This part holds a tractor's lower link pin on the side of an implement's chassis. One goes on each side, so 120 a year.

Zero is the centre of the front beam's end face. The beam is 80 mm long in the direction of travel and 60 high, and a side rail of the same height runs back from it, flush with that face. The pin's axis lies 110 mm forward and 111.5 mm up, square to the face. The pin has a 20 mm shank, a 34 mm collar that must seat 12 mm outside the chassis face, and a nut with 30 mm flats on the inside.

The link loads the pin 22 mm outside the collar's seat. With the machine lifted and bouncing, allow 7.2 kN rearward and 4.4 kN up. Expect mud, fertiliser and knocks from the links.

In its own plane the plate has an easy life. What bends it is the pin's overhang: 7.2 kN acting 28 mm from the plate's middle gives 202 N m sideways. Just behind the pin the plate is about 137 mm high, so at 12 mm thick its section modulus is 3,290 mm³ and the stress 61 MPa. Half the thickness would see more than three times that, before bumps on the links are counted. The 12 mm also puts the collar where it has to be.

I cut it by laser from S355 and weld it on. The tail is 72 mm high against 60 mm of tube, which leaves 6 mm above and below for a fillet weld. It reaches 120 mm back from the beam's centre, so it holds both the beam's end and 80 mm of side rail. From there the outline rises to the pin. The hole is 20.5 mm, with about 26 mm of steel in front of it, and all corners are rounded.

CAD program (CadQuery, mm):

```python
"""Hitch plate, drawn lying flat: X points forward, Y up, and Z through its thickness."""

import math
import cadquery as cq

TYRE_D = 330
LEG_REACH = 270
LEG_SLOPE = 40
CHASSIS_Z = round(TYRE_D / 2 + LEG_REACH * math.sin(math.radians(LEG_SLOPE)), 2)
BEAM_Y = (-160, 840)
HITCH_Y = 950
HITCH_Z = 450
HITCH_T = 12


def plate(t, *corners):
    """A flat plate on z = 0; a corner's third number is its radius."""
    body = cq.Workplane("XY").polyline([c[:2] for c in corners]).close().extrude(t)
    for c in corners:
        if len(c) > 2:
            corner = cq.selectors.NearestToPointSelector((c[0], c[1], t / 2))
            body = body.edges("|Z").edges(corner).fillet(c[2])
    return body


y, z = HITCH_Y - BEAM_Y[1], HITCH_Z - CHASSIS_Z
result = (
    plate(HITCH_T, (-120, -36, 8), (50, -36, 10), (y + 36, z - 20, 20), (y + 36, z + 36, 30), (y - 40, z + 36, 20), (-120, 36, 8))
    .faces(">Z")
    .workplane(origin=(y, z, 0))
    .hole(20.5)
)
```
